A motor drive is cooled through the bottom of a plastic hull by a metal block let in from outside. This part gives that block's screws something solid to hold inside.

Datum: centre of the opening, z up from the hull's inner face.
- Hull bottom: 3.5 mm ASA, flat over about 200 mm athwartships (y).
- This part is bonded to it all over with methacrylate adhesive, 0.15 mm thick, which seals round the screws.
- The block's boss, 84 (x) × 152 mm, rises through the opening.
- The drive, 80 × 148 mm, is lowered onto the boss from above.
- Six M4 screws come up from outside at x ±52, y 0 and ±84, and reach z 8.5.
- Block and drive weigh 1.4 kg; jolts of 3 g, about 41 N.
- The joint is always under water, and no screw may become a leak.
- Annual need: 80.

Thin ASA cannot hold threads, so a stiff ring spreads the screws' pull. It is 6061, cut by laser from 15 mm plate, drilled and tapped in a jig, and hard anodised against damp.

The thickness follows from the leak rule. Each M4 thread is 9.5 mm deep, enough for the 8.3 mm of screw that enters past the bond line, and its drill runs to 11.6 mm, and its point 1 mm further. That leaves 2.4 mm of solid metal above, so water that creeps along a screw ends in a blind hole.

The window is 86 × 154 mm. It clears the boss by 1 mm and the drive by 3 mm a side. Outside, the ring measures 124 × 192 mm and stays on the flat of the hull. Its 19 mm wide frame puts the screws close to mid-width.

CAD program (CadQuery, mm):

```python
"""Sink backing. Drawn upside down: the face at z = 15, where the threads open, is the one bonded to the hull."""

import cadquery as cq

PITCH = {3: 0.5, 4: 0.7, 5: 0.8, 6: 1, 8: 1.25, 10: 1.5, 12: 1.75}  # ISO metric coarse
PLATE_R = (6, 8)
SINK, SINK_BOSS, SINK_SCREW_PITCH, SINK_RING_T = (124, 192, 4), (84, 152, 14), (104, 168), 15  # in the hull's bottom, where the water cools it


def tap_drill(m, pitch):
    return round(m - pitch + 0.01, 1)


def tapped(body, m, depth):
    """A thread of that depth, at its major diameter; in a blind hole the tap drill goes three pitches further."""
    return body.cboreHole(tap_drill(m, PITCH[m]), m, depth, depth + 3 * PITCH[m])


def slab(length, width, radius, height):
    """A block with round corners along z."""
    return (
        cq.Workplane("XY")
        .rect(length, width)
        .extrude(height)
        .edges("|Z")
        .fillet(radius)
    )


SINK_OPENING = (SINK_BOSS[0] + 2, SINK_BOSS[1] + 2, PLATE_R[1] + 1)


def make_sink_backing():
    backing = slab(*SINK[:2], 10, SINK_RING_T).cut(slab(*SINK_OPENING, SINK_RING_T))
    screws = (
        backing.faces(">Z")
        .workplane(origin=(0, 0, SINK_RING_T))
        .rarray(SINK_SCREW_PITCH[0], SINK_SCREW_PITCH[1] / 2, 2, 3)
    )
    return tapped(screws, 4, 9.5)  # blind, as they lie under water


result = make_sink_backing()
```
